Two tabs of a thin stainless clamp strip are drawn together by an M3 screw, and this part gives the screw its thread and keeps one tab from folding. Taking the screw's axis on the tab's outer face as datum, the tab is 8 mm wide and rises 3.5 mm; its bend begins 4.6 mm below, turns 74 degrees away from the tab with a 3.2 mm radius, and runs on round a 47 mm tube. The screw's end reaches 3.8 mm past the face. It must stay on the strip when the screw is out; 12,000 a year, for indoor use.

A loose nut would drop off and leave the thin tab to fold. I combine nut and stiffener in one piece of 304 stainless, 1.6 mm thick, which can be spot welded to the stainless strip and won't rust against it.

The plate is as wide as the tab, 8 mm, and ends level with its top. Its lower end follows the 3.2 mm bend and runs 3 mm along the strip, so it braces the corner where the tab would fold.

1.6 mm of plate holds only about three turns of M3. The die therefore draws a collar 1.2 mm high and 4.6 mm across, which brings the thread to 2.8 mm, or 5.6 turns. The screw still passes right through it. Piercing, drawing, tapping, bending and cutting off all happen in one progressive die.

The part in CadQuery (millimetres):

```python
"""Band nut. The plate on the lower tab, with a drawn and tapped M3 collar"""

import math
import cadquery as cq

TUBE_D = 47
BAND_W, BAND_T, BAND_BEND_R = 8, 0.3, 3.2
TAB_X, TAB_TOP, SCREW_Y = 4, 34, 30.5
BAND_SCREW_D = 3
PLATE_T = 1.6
PLATE_FOOT_L = 3
PLATE_COLLAR_H = 1.2
BEND_X = TAB_X + BAND_T + BAND_BEND_R  # centre of the bend at the foot of a tab
BEND_Y = math.sqrt((TUBE_D / 2 + BAND_T + BAND_BEND_R) ** 2 - BEND_X**2)
FOOT_ANGLE = math.atan2(BEND_X, BEND_Y)


def plate_section():
    """Side view of the plate that stiffens a tab; the origin lies on the screw's axis, on the tab."""
    centre, top = cq.Vector(BAND_BEND_R, BEND_Y - SCREW_Y), TAB_TOP - SCREW_Y
    down = cq.Vector(-math.sin(FOOT_ANGLE), -math.cos(FOOT_ANGLE))
    along = cq.Vector(math.cos(FOOT_ANGLE), -math.sin(FOOT_ANGLE)) * PLATE_FOOT_L
    under, over = centre + down * BAND_BEND_R, centre + down * (BAND_BEND_R - PLATE_T)
    over_end, under_end = over + along, under + along
    return (
        cq.Workplane("XY")
        .moveTo(0, top)
        .lineTo(PLATE_T, top)
        .lineTo(PLATE_T, centre.y)
        .tangentArcPoint((over.x, over.y), relative=False)
        .lineTo(over_end.x, over_end.y)
        .lineTo(under_end.x, under_end.y)
        .lineTo(under.x, under.y)
        .tangentArcPoint((0, centre.y), relative=False)
        .close()
    )


collar = cq.Workplane("YZ").circle((BAND_SCREW_D + PLATE_T) / 2).extrude(PLATE_T + PLATE_COLLAR_H)
bore = cq.Workplane("YZ").circle(BAND_SCREW_D / 2).extrude(2 * PLATE_T + PLATE_COLLAR_H, both=True)
plate = plate_section().extrude(BAND_W / 2, both=True).union(collar).cut(bore)

result = plate
```
